A controller board sits beside the motor inside an actuator's cover. It needs a carrier that also takes its heat away.

Datum: the motor's axis and its mounting face, which is the face of the motor plate.
- Board 94 x 50 mm; four M3 standoffs at 10 and 94 mm from the face, 18 mm either side of the middle.
- The motor's side is 28.2 mm from the axis, the cover's inner wall 46.2 mm.
- The cover's two side walls are 32.2 mm from the middle. Two screw ports 6.6 mm across run along its inside, 41 mm from the axis and 30 mm either side of the middle.
- A 2 mm soft pad, pressed to 1.5 mm, leads heat into the wall at 46.2 mm. About 3.6 W arrives from the board's motor bridges through another pad. Braking resistors on that same pad add up to 28 W while 25 kg is lowered at full speed, 0.8 s for a whole stroke.
- The mounting face has two M3 threads, 33.3 mm from the axis and 28 mm either side of the middle.
- The end cap has a slot 2.4 mm wide, centred 43.7 mm from the axis, from 102 to 104.3 mm.
- A thin lead crosses the mounting face on the middle line, 32.5 mm from the axis.
- 3,000 a year.

One bent sheet does both jobs: a long leg carries the board and spreads heat, and a short leg bolts to the motor plate. Aluminium 5052 conducts well and bends without cracking at a 2 mm inside radius. Laser cutting needs no tool of its own at this volume.

The long leg is 2 mm thick, 48 mm wide and 100 mm long. Its outer face lies 44.7 mm from the axis, which leaves the 1.5 mm for the pad. Four 4.2 mm holes take pressed standoffs.

Two screws at one end would let the far end shake. A tongue 20 mm wide and 3.8 mm long therefore enters the cap's slot, with 0.2 mm of play on each face.

The short leg widens to 63.4 mm at its ears to reach the threads, and a 14 mm notch between them lets the lead pass.

CAD program (build123d, mm):

```python
"""Board tray. z = 0 lies on the motor plate, and Z is the motor's axis.

The cover's wall lies toward -X; the sizes whose names end in _Y are X values here.
"""

from build123d import *

CLEAR = {2.5: 2.9, 3: 3.4, 4: 4.5, 5: 5.5}  # ISO 273 medium
TRAY_T, TRAY_R, TRAY_W, TRAY_L, TRAY_Y = 2, 2, 48, 100, -44.7
TRAY_EDGE_Y, TRAY_EAR_Y, TRAY_EAR_W, TRAY_NOTCH_W, TRAY_CORNER_R = -29.4, -37.2, 63.4, 14, 1
TONGUE_W = 20
TONGUE_L = 3.8
TRAY_HOLES = [(-33.3, y) for y in (28, -28)]
TRAY_SCREW = 3
STANDOFF_D = 4.2
BOARD_AT = 5
BOARD_HOLES = [(x, y) for x in (5, 89) for y in (18, -18)]


def tray_flange():
    """The leg that is screwed to the motor plate, from the bend on."""
    root = TRAY_Y + TRAY_R + TRAY_T
    with BuildSketch() as flange:
        with Locations((root, 0)):
            Rectangle(TRAY_EDGE_Y - root, TRAY_W, align=(Align.MIN, Align.CENTER))
        with Locations((TRAY_EAR_Y, 0)):
            Rectangle(TRAY_EDGE_Y - TRAY_EAR_Y, TRAY_EAR_W, align=(Align.MIN, Align.CENTER))
            Rectangle(TRAY_W, TRAY_NOTCH_W, align=(Align.MIN, Align.CENTER), mode=Mode.SUBTRACT)
        fillet(flange.vertices().filter_by(lambda v: v.X > TRAY_EAR_Y - 1), TRAY_CORNER_R)
        with Locations(*TRAY_HOLES):
            Circle(CLEAR[TRAY_SCREW] / 2, mode=Mode.SUBTRACT)
    return flange.sketch


def tray_web():
    """The leg that carries the board; x runs from the motor plate."""
    root = TRAY_R + TRAY_T
    with BuildSketch() as web:
        with Locations((root, 0)):
            Rectangle(TRAY_L - root, TRAY_W, align=(Align.MIN, Align.CENTER))
            Rectangle(TRAY_L + TONGUE_L - root, TONGUE_W, align=(Align.MIN, Align.CENTER))
        fillet(web.vertices().filter_by(lambda v: v.X > TRAY_L - 1), TRAY_CORNER_R)
        with Locations(*[(BOARD_AT + x, y) for x, y in BOARD_HOLES]):
            Circle(STANDOFF_D / 2, mode=Mode.SUBTRACT)
    return web.sketch


outer = TRAY_R + TRAY_T
with BuildPart() as tray:
    with BuildSketch(Plane.XZ), Locations((TRAY_Y + outer, outer)):  # the bend
        Circle(outer)
        Circle(TRAY_R, mode=Mode.SUBTRACT)
        Rectangle(outer, outer, align=(Align.MAX, Align.MAX), mode=Mode.INTERSECT)
    extrude(amount=TRAY_W / 2, both=True)
    extrude(tray_flange(), amount=TRAY_T)
    with BuildSketch(Plane((TRAY_Y, 0, 0), x_dir=(0, 0, 1), z_dir=(1, 0, 0))):
        add(tray_web())
    extrude(amount=TRAY_T)

result = tray.part
```
